- Holds the end of a lifting chain on a forklift's mast.
- Datum: the chain anchor's axis, upright, 30 mm from the flat steel wall that carries the lug.
- The anchor is an M20 stud. It hangs on a nut under the lug, 30 across flats, and has a locknut on top; both are turned with a spanner to set the chain.
- Pull: 17.5 kN upward along the axis, from nothing to full at each laden lift, some 80,000 times a year.
- Another stage of the mast slides past 65 mm from the wall.
- Each truck has eight; 1,600 a year.

The stud stands off the wall, so the lug is a short bracket bent by 17,500 × 30 = 525 N m. I make it 60 wide and 25 thick in S355: 60 × 25² / 6 = 6,250 mm³, which gives 84 MPa at the root. The load returns at each lift, so that weld belongs on the inspection list.

A 22 mm hole gives the M20 stud a little freedom to line up with its chain. The nut's corners end about 13 mm from the wall, which leaves space for the weld.

The lug is 58 deep, so it ends 28 beyond the axis and 7 short of the passing stage. Its two free corners are rounded by 20; the root edge stays straight and full width for welding. With one flat outline and one hole, it is cut complete from plate.

The model, in build123d:

```python
"""Chain lug."""

from build123d import *

LUG = (60, 58, 25)
LUG_REACH = 30
CLEARANCE = {3: 3.4, 4: 4.5, 5: 5.5, 6: 6.6, 8: 9, 10: 11, 12: 13.5, 16: 17.5, 20: 22, 24: 25}
CUT = Mode.SUBTRACT
STAND = (Align.CENTER, Align.CENTER, Align.MIN)
SIDES = (1, -1)  # right, left
HERE = Location()


def figure(plane, points):
    """A polygon; a third number rounds its corner."""
    with BuildSketch(plane) as sketch:
        Polygon(*[p[:2] for p in points], align=None)
        for x, y, *radius in points:
            if radius and radius[0]:
                fillet(sketch.vertices().sort_by_distance((x, y, 0))[0], radius[0])
    return sketch.sketch


def drum(places, d, z0, z1, mode=Mode.ADD):
    """A cylinder from z0 to z1 at each place."""
    with Locations(*[place * Pos(0, 0, min(z0, z1)) for place in (places if isinstance(places, list) else [places])]):
        Cylinder(d / 2, abs(z1 - z0), align=STAND, mode=mode)


with BuildPart() as part:
    extrude(figure(Plane.XY, [(-LUG[0] / 2, -LUG_REACH), (LUG[0] / 2, -LUG_REACH), *[(side * LUG[0] / 2, LUG[1] - LUG_REACH, 20) for side in SIDES]]), -LUG[2])
    drum(HERE, CLEARANCE[20], 0, -LUG[2], CUT)

result = part.part
```
